A sheet metal service door, about 1 m high and 1.5 kg, turns on two fixed 6 mm steel pins, one at its foot and one at its top, each reaching at least 12 mm into the door. Design the bearing that joins door and pin; one shape should serve at both ends, so 100 a year. From the pin's axis, the door's side flange has its inner face 6.5 mm outboard, with two 3.8 mm holes 9 mm toward the inside of the robot and 24 mm apart in height, the nearer one 13 mm from the door's end. A nylon washer round the lower pin carries the door's weight. The door's skin passes behind the axis, 5 to 9 mm away, and meets the flange in a bend of 2 mm radius. The door swings 92 degrees past a jamb 12 mm outboard of the axis. Someone may tug it with 100 N.

Even if one 6 mm pin takes the whole 100 N tug over 12 mm, that is 1.4 MPa, so plain PA12 can be the bearing itself, dry and without a bush. I make the hole 6.3 mm, free enough for a printed bore and for two pins that aren't perfectly in line. It runs right through, and the block is symmetrical in height, so the same piece fits top and bottom.

The flat side lies on the flange. Two 2.7 mm pilot holes take thread-forming screws, which bite about 8 mm deep in a block 15.5 mm wide. A height of 50 mm leaves 13 mm of material beyond each screw, so the block ends flush with the door: it takes the full 12 mm of pin, and at the foot it stands on the washer.

Toward the skin I slope the corner, from 2.5 mm behind the axis at the flange to 6.5 mm further in. A square corner would foul the door's bend. Beside the jamb nothing sweeps wider than about 7 mm, so it clears the 12 mm through the whole swing.

The part in OpenSCAD (millimetres):

```openscad
// Pivot block.

$fn = 96;

SKIN_T = 1.52;
TAPPING_PILOT = 2.7;
DOOR_HALF = 146;
PIVOT = [138, 295];
PIVOT_D = 6;
PIVOT_BLOCK_H = 50;
PIVOT_SCREW_Y = 286;
eps = 0.01;

// Round the outer corners of a polygon.
module outline(points, radius = 0) {
    offset(r = radius) offset(delta = -radius) polygon(points);
}

// A hole from the face at x, running towards -x.
module bore(d, depth, x, y, z) {
    translate([x + eps, y, z])
        rotate([0, -90, 0])
            cylinder(d = d, h = depth + eps);
}

face = DOOR_HALF - SKIN_T - PIVOT[0];

difference() {
    linear_extrude(PIVOT_BLOCK_H, center = true)
        difference() {
            outline([[face, -15], [face, 2.5], [-1, 6.5], [-9, 6.5], [-9, -15]], 1.5);
            circle(d = PIVOT_D + 0.3);
        }
    for (dz = [-12, 12])
        bore(TAPPING_PILOT, 16, face, PIVOT_SCREW_Y - PIVOT[1], dz);
}
```
